- Two of these carry the tilting part of a robot's wrist, one each side. They go in from outside, once that part stands in its fork.
- Datum: the floor of the tilting part's seat, 94.06 mm in bore and 4 mm deep. Behind it is a 60 mm hole.
- Outward from there: a shaft seal for 100 mm, lip at 14 to 17 mm; a tapered bearing, 100 mm bore, from 18 to 43 mm; a 1 mm shim behind it.
- On the drive side a gear is centred by its 120 mm bore from 47 mm on and bears at 51 mm. On the other side a seal for 120 mm runs at 45 to 48 mm. One design must serve both.
- Torque from the gear: 2,600 N m at peak.
- Cables pass through, with two plugs 20 and 15 mm wide, 11 and 12 mm off centre.
- It must be removable. 3,000 a year.

One stepped ring meets both sides: a 94 mm spigot, a 100 mm journal, and a 120 mm flange from 44 to 51 mm. The flange presses the shim and bearing inward. It centres the gear on the drive side and is the seal's running face on the other.

Twelve M10 screws on a 78 mm circle go right through into the tilting part. With about 49 kN in each, friction holds 12 x 49 x 0.15 x 0.039 m = 3.4 kN m, above the 2.6 needed. The holes leave 2.5 mm of metal at the spigot, its thinnest place.

The plugs need 42 mm. I bore 54 mm, which leaves 6 mm round them, and a 3 mm ledge inside the 60 mm hole, where a puller can grip.

It is turned from tempered 42CrMo4 hollow bar. Both seal lands are induction-hardened and ground together with the spigot. A cone from 94 to 100 mm leads the 100 mm seal's lip on. The 120 mm seal has no such cone: the flange ends in a 0.8 mm chamfer, where the lip wants nearly 3 mm a side, and a cone that long would eat the gear's seat. So I have that seal fitted over a thin tapered sleeve, from 114 mm to just over 120 mm, after the screws are tight. The sleeve is hollow, to clear their heads, which reach 94 mm across. Its rim slips 1.5 mm over the flange and covers the chamfer; once the lip has passed the rim, the sleeve is drawn out through the seal.

The model, in build123d:

```python
"""Trunnion."""

import math
from typing import NamedTuple
from build123d import *

PITCH = {3: 0.5, 4: 0.7, 5: 0.8, 6: 1, 8: 1.25, 10: 1.5, 12: 1.75, 16: 2, 20: 2.5, 24: 3}
TAP_DRILL = {3: 2.5, 4: 3.3, 5: 4.2, 6: 5, 8: 6.8, 10: 8.5, 12: 10.2, 16: 14, 20: 17.5, 24: 21}
CLEARANCE = {3: 3.4, 4: 4.5, 5: 5.5, 6: 6.6, 8: 9, 10: 11, 12: 13.5, 16: 17.5, 20: 22}
LEAD_IN = 0.8
JOURNAL = 0.02  # on a bearing journal's diameter, m5
SHIM = 1  # DIN 988, picked to set the preload of a pair of tapered bearings
CUT = Mode.SUBTRACT
CENTRE = (0, 0)


def spot(axis, across, level):
    u, v = across
    return Vector({"X": (level, u, v), "Y": (u, level, v), "Z": (u, v, level)}[axis])


def polar(radius, angle, about=CENTRE):
    return about[0] + radius * math.cos(math.radians(angle)), about[1] + radius * math.sin(math.radians(angle))


def ring_of(count, circle, first=0, about=CENTRE):
    return tuple(polar(circle / 2, first + 360 * k / count, about) for k in range(count))


def facing(at, z, x=None):
    """The place of a piece whose own z points along z."""
    return Plane(at, x_dir=x or ((0, 1, 0) if abs(Vector(z).X) > 0.9 else (1, 0, 0)), z_dir=z).location


class Drilling(NamedTuple):
    """A drilled hole; tapped to the depth of its thread, or reamed."""
    at: Vector
    along: Vector
    d: float
    depth: float
    tap: float = 0
    thread: float = 0
    pitch: float = 0
    reamed: bool = False


def hole(axis, across, mouth, floor, d, reamed=False):
    return Drilling(spot(axis, across, mouth), spot(axis, CENTRE, floor - mouth).normalized(), d, abs(floor - mouth), reamed=reamed)


def tapped_hole(axis, across, mouth, floor, m, fine=0):
    pitch, plain = fine or PITCH[m], hole(axis, across, mouth, floor, m - fine if fine else TAP_DRILL[m])
    return plain._replace(depth=plain.depth + 2 * pitch, tap=m, thread=plain.depth, pitch=pitch)


class Screws(NamedTuple):
    """A pattern of screws: their heads bear at the level of seat, and their threads begin at joint."""
    axis: str
    points: tuple
    seat: float
    joint: float
    m: int
    length: int

    @property
    def way(self):
        return math.copysign(1, self.joint - self.seat)

    @property
    def places(self):
        return [facing(spot(self.axis, p, self.seat), spot(self.axis, CENTRE, -self.way)) for p in self.points]

    def clear(self, d=0):
        return [hole(self.axis, p, self.seat, self.joint, d or CLEARANCE[self.m]) for p in self.points]

    def tapped(self, through=0):
        depth = (through or self.length - abs(self.joint - self.seat)) + 2 * PITCH[self.m]
        return [tapped_hole(self.axis, p, self.joint, self.joint + self.way * depth, self.m) for p in self.points]

    def counterbores(self, mouth, d):
        return [Seat(self.axis, p, mouth, self.seat, d, 0, False) for p in self.points]


class Seat(NamedTuple):
    """A milled or ground bore with a flat floor and a lead-in; cored in a casting, or cut from the solid."""
    axis: str
    at: tuple
    mouth: float
    floor: float
    d: float
    lead: float = LEAD_IN
    cored: bool = True


class Ring(NamedTuple):
    """A bearing or a shaft seal."""
    name: str
    bore: float
    outside: float
    width: float
    grams: int

    @property
    def seat(self):
        """The bore that holds a bearing's outer ring, N7."""
        return self.outside - 0.03


def stepped(start, steps, lead=LEAD_IN):
    """One side of a turned profile from the level start, through steps of (diameter, to level); lead chamfers both ends (negative in a bore)."""
    points = []
    for d, end in steps:
        points += [(d / 2, start), (d / 2, end)]
        start = end
    (r0, z0), (r1, z1) = points[0], points[-1]
    return [(r0 - lead, z0), (r0, z0 + abs(lead)), *points[1:-1], (r1, z1 - abs(lead)), (r1 - lead, z1)] if lead else points


TILT_BEARING = Ring("tapered roller bearing 32920, 100 x 140 x 25", 100, 140, 25, 1150)
GREASE_SEAL = Ring("radial shaft seal 120 x 140 x 7.5 NBR", 120, 140, 7.5, 55)  # on the side without the gear, it and the 100 mm seal shut the bearing in its grease
TILT_BEARING_AT = 104
TRUNNION_AT = 86
TRUNNION = dict(bore=54, spigot=94, flange=GREASE_SEAL.bore, shoulder=TILT_BEARING_AT + TILT_BEARING.width + SHIM - TRUNNION_AT, length=51)
TRUNNION_SCREWS = Screws("Z", ring_of(12, 78, 15), TRUNNION["length"], 0, 10, 65)  # hold 3440 N m by friction
TRUNNION_JOURNAL, TRUNNION_FLANGE, TRUNNION_CONE = TILT_BEARING.bore + JOURNAL, TRUNNION["flange"] - 0.02, (4.5, 11)
# The flange's end has no such cone, which would eat the gear's seat: the 120 mm seal is fitted over a tapered sleeve
TRUNNION_PROFILES = ([*stepped(0, ((TRUNNION["spigot"], TRUNNION_CONE[0]),))[:2], (TRUNNION["spigot"] / 2, TRUNNION_CONE[0]), (TRUNNION_JOURNAL / 2, TRUNNION_CONE[1]),
                      *stepped(0, ((TRUNNION_JOURNAL, TRUNNION["shoulder"]), (TRUNNION_FLANGE, TRUNNION["length"])))[2:]],
                     [*stepped(0, ((TRUNNION["bore"], TRUNNION["length"]),), -0.5)[:2], *stepped(0, ((TRUNNION["bore"], TRUNNION["length"]),), -2)[2:]])


def outline(corners):
    """A face through corners (u, v), or (u, v, radius) where one is rounded."""
    points, turns = [Vector(c[0], c[1]) for c in corners], []
    for k, (corner, p) in enumerate(zip(corners, points)):
        if len(corner) < 3:
            turns.append((p,))
            continue
        back, on = (points[k - 1] - p).normalized(), (points[(k + 1) % len(points)] - p).normalized()
        half, r = math.radians(back.get_angle(on)) / 2, corner[2]
        turns.append((p + back * (r / math.tan(half)), p + (back + on).normalized() * (r / math.sin(half) - r), p + on * (r / math.tan(half))))
    edges = []
    for turn, following in zip(turns, (*turns[1:], turns[0])):
        if len(turn) == 3:
            edges.append(Edge.make_three_point_arc(*turn))
        if (turn[-1] - following[0]).length > 1e-6:
            edges.append(Edge.make_line(turn[-1], following[0]))
    return Face(Wire(edges))


def laid(face, axis, level):
    return Pos(spot(axis, CENTRE, level)) * {"X": Plane.YZ, "Y": Plane.XZ, "Z": Plane.XY}[axis].location * face


def turned(profile, axis="Z", at=CENTRE, mode=Mode.ADD, place=Location()):
    """Revolves a profile of (radius, level)."""
    on = place * facing(spot(axis, at, 0), spot(axis, CENTRE, 1))
    revolve(on * laid(outline(profile), "Y", 0), on.z_axis, mode=mode)


def cutter(profile, at, along):
    return facing(at, along) * Solid.revolve(laid(outline(profile), "Y", 0), 360, Axis.Z)


def drilled(holes):
    tools = []
    for h in holes:
        mouth = ((h.tap / 2, 0), (h.tap / 2, h.thread), (h.d / 2, h.thread)) if h.tap else ((h.d / 2, 0),)
        tools.append(cutter(((0, 0), *mouth, (h.d / 2, h.depth), (0, h.depth + 0.3 * h.d)), h.at, h.along))
    add(tools, mode=CUT)


def lathed(outside, inside=()):
    turned([*outside, *(inside[::-1] or ((0, outside[-1][1]), (0, outside[0][1])))])


with BuildPart() as trunnion:
    lathed(*TRUNNION_PROFILES)
    drilled(TRUNNION_SCREWS.clear())

result = trunnion.part
```
